Heights here count from the mid-plane of a robot's 22 mm thick wrist platform. We need the rotating piece that carries the tool under it. It turns in two 6002 bearings (bore 15) that fill the space from -7 to 11, with a 5 mm spacer ring above them. A universal joint sits on that ring at 16: 14 mm bore, 15 deep, with a 4 mm cross pin at 23. Below -7 there is a 27 mm hole. The tool face is at -22, to ISO 9409-1-31.5-4-M5, and the tool has a 3 mm high spigot of 20 mm and, on the bolt circle, a slot for a 5 mm dowel that is pressed 5 mm deep into our piece. Peak torque is 18 Nm, and a 3 kg pack hangs at -174 under 17 m/s². Splashes happen; 60 a year.

The pack pulls sideways with 51 N at a 167 mm lever to the lower bearing's shoulder. That is 8.5 Nm, or 26 MPa in the 15 mm seat, so the bearings may set the diameter. I turn the spindle in one piece from 303 bar, so flange and shaft run true, and grind the bearing seat to 15.01 mm.

From below there is a 40 mm flange 8 mm thick, 3 mm clear of the platform, then a 20 mm shoulder for the bearings that passes the 27 mm hole, the seat, and a 13.98 mm stub for the joint. The seat ends at 15, 1 mm below the spacer's top, so the joint presses on the ring and not on a step of the shaft.

The flange has four M5 threads, a 5 mm dowel hole and a 20 mm recess 4 mm deep, so the 3 mm spigot never bottoms. The 4 mm cross hole takes the joint's pin; 18 Nm twists the stub with about 34 MPa before the hole's notch effect.

The part in CadQuery (millimetres):

```python
"""Spindle."""

import cadquery as cq

LEAD = 0.5  # lead-in chamfer
BEARING = (15, 32, 9)  # 6002-2RS
BEARING_SHOULDER = 20
PLATFORM_T = 22
YOKE_L = 30
YOKE_BORE = 14
YOKE_SEAT = 14
YOKE_PIN = 23
PIN_D = 4
LOWER_CROSS_Z = 46  # above the wrist
TOOL_D, TOOL_CIRCLE, TOOL_RECESS, TOOL_FACE, TOOL_FLANGE_T = 40, 31.5, 20, -22, 8  # ISO 9409-1-31.5-4-M5
TOOL_SCREW = 5
STEM_SPIGOT = 3
TOOL_DOWEL_DEEP = 5.5
STEM_DOWEL = (5, 10)

SPINDLE_SEAT, SPINDLE_YOKE = PLATFORM_T / 2 - 2 * BEARING[2], LOWER_CROSS_Z - YOKE_L
STUB_FIT = YOKE_BORE - 0.02

# Tool flange with its recess, both rims chamfered
flange = (
    cq.Workplane("XY", origin=(0, 0, TOOL_FACE))
    .circle(TOOL_D / 2)
    .extrude(TOOL_FLANGE_T)
    .cut(cq.Workplane("XY", origin=(0, 0, TOOL_FACE)).circle(TOOL_RECESS / 2).extrude(STEM_SPIGOT + 1))
    .faces("<Z")
    .chamfer(LEAD)
)

# Stepped shaft: bearing shoulder, bearing seat, yoke stub
spindle = (
    flange.faces(">Z")
    .workplane()
    .circle(BEARING_SHOULDER / 2)
    .extrude(SPINDLE_SEAT - TOOL_FACE - TOOL_FLANGE_T)
    .faces(">Z")
    .workplane()
    .circle((BEARING[0] + 0.01) / 2)
    .extrude(SPINDLE_YOKE - 1 - SPINDLE_SEAT)
    .faces(">Z")
    .workplane()
    .circle(STUB_FIT / 2)
    .extrude(YOKE_SEAT + 1)
    .faces(">Z")
    .chamfer(LEAD)
)

tool_screws = (
    cq.Workplane("XY", origin=(0, 0, TOOL_FACE))
    .polarArray(TOOL_CIRCLE / 2, 45, 360, 4)
    .circle(TOOL_SCREW / 2)
    .extrude(TOOL_FLANGE_T)
)

# Blind reamed hole with the pilot drill's point
dowel_r = STEM_DOWEL[0] / 2
dowel_tip = 0.3 * (STEM_DOWEL[0] - 0.2)
tool_dowel = (
    cq.Workplane("XZ", origin=(TOOL_CIRCLE / 2, 0, TOOL_FACE))
    .polyline([(0, 0), (dowel_r, 0), (dowel_r, TOOL_DOWEL_DEEP), (0, TOOL_DOWEL_DEEP + dowel_tip)])
    .close()
    .revolve(360, (0, 0), (0, 1))
)

cross_hole = (
    cq.Workplane("YZ", origin=(0, 0, SPINDLE_YOKE + YOKE_L - YOKE_PIN))
    .circle(PIN_D / 2)
    .extrude(YOKE_BORE / 2, both=True)
)

result = spindle.cut(tool_screws).cut(tool_dowel).cut(cross_hole)
```
